- Keeps two cable ties from creeping along a robot's turning forearm tube.
- Datum: the tube's elbow end, on its axis; z toward the wrist. All sizes below lie on one line along the tube.
- Tube: radius 32 up to z = 79.5, rising to 34 at z = 81.5, and ending at z = 99.5. Its bore has a radius of 29.
- M3 threads right through the wall at z = 36 and z = 89.
- A motor and a turning tube inside start at radius 28, so no screw may come through.
- Cable hole, 10 mm across, at z = 21.
- Cable slot through the tube's wall from z = 65.5 to 76.5. It starts 6 mm to one side of that line and runs away from it; a cable swings in it, so keep it open.
- Ties: 3.6 wide and 1.2 thick, at z = 44 to 47.6 and z = 58 to 61.6, threaded after this part is on.
- Turns ±150° with the tube; light tugs from the cables.
- Make 100 a year.

A small strip with a curved, stepped underside is awkward to mill and easy to print, so it is laser-sintered in black PA12. The load is only a tug on a tie.

It is 10 mm wide and runs from z = 29 to 98. That starts 3 mm past the cable hole's edge and stops short of the tube's end. Underneath it follows the tube and its step.

Two slots cross the underside, each 4 mm wide and 2 deep. A tie slips through after assembly, and then has only 0.4 mm to move along the tube.

The top lies at a radius of 37. An M3x8 countersunk screw set flush there ends at 29, level with the bore, so it uses the whole wall and touches nothing inside. The strip is 5 mm thick on the tube and 3 on the step. Its end edges are chamfered so that cables slide over them.

CAD program (CadQuery, mm):

```python
"""Forearm rib. Along the top of the tube, on +y; cable ties pass under it. z = 116 here is z = 0 in the brief."""

import cadquery as cq

CLEARANCE = {2.5: 2.9, 3: 3.4, 4: 4.5, 5: 5.5, 6: 6.6, 8: 9}
SINK = 2.24  # ISO 10642 head, in thread diameters
OUTER_END = 215.5
OUTER_BAND = 18
OUTER_D = 64

RIB_Z, RIB_W, RIB_OUT = (145, 214), 10, 37
TIE_Z = (160, 174)
TIE_W = 3.6
RIB_HOLES = [(z, 0) for z in (RIB_Z[0] + 7, RIB_Z[1] - 9)]

r, band = OUTER_D / 2, OUTER_END - OUTER_BAND

rib = (
    cq.Workplane("YZ")
    .polyline([(r - 1, RIB_Z[0]), (RIB_OUT, RIB_Z[0]), (RIB_OUT, RIB_Z[1]), (r - 1, RIB_Z[1])])
    .close()
    .extrude(RIB_W / 2, both=True)
    .faces(">Y").edges("<Z").chamfer(2)
    .faces(">Y").edges(">Z").chamfer(1)
)

tube = (
    cq.Workplane("XZ")
    .polyline([
        (0, RIB_Z[0]),
        (r, RIB_Z[0]),
        (r, band - 2.3),
        (r + 2, band - 0.3),
        (r + 2, RIB_Z[1]),
        (0, RIB_Z[1]),
    ])
    .close()
    .revolve(360, (0, 0, 0), (0, 1, 0))
)
rib = rib.cut(tube)

for z in TIE_Z:
    tie = cq.Workplane("XY", origin=(0, 0, z - 0.2)).circle(OUTER_D / 2 + 2).extrude(TIE_W + 0.4)
    rib = rib.cut(tie)

result = (
    rib.copyWorkplane(cq.Workplane("ZX", origin=(0, RIB_OUT, 0)))
    .pushPoints(RIB_HOLES)
    .cskHole(CLEARANCE[3], SINK * 3, 90, depth=RIB_OUT - r + 1)
)
```
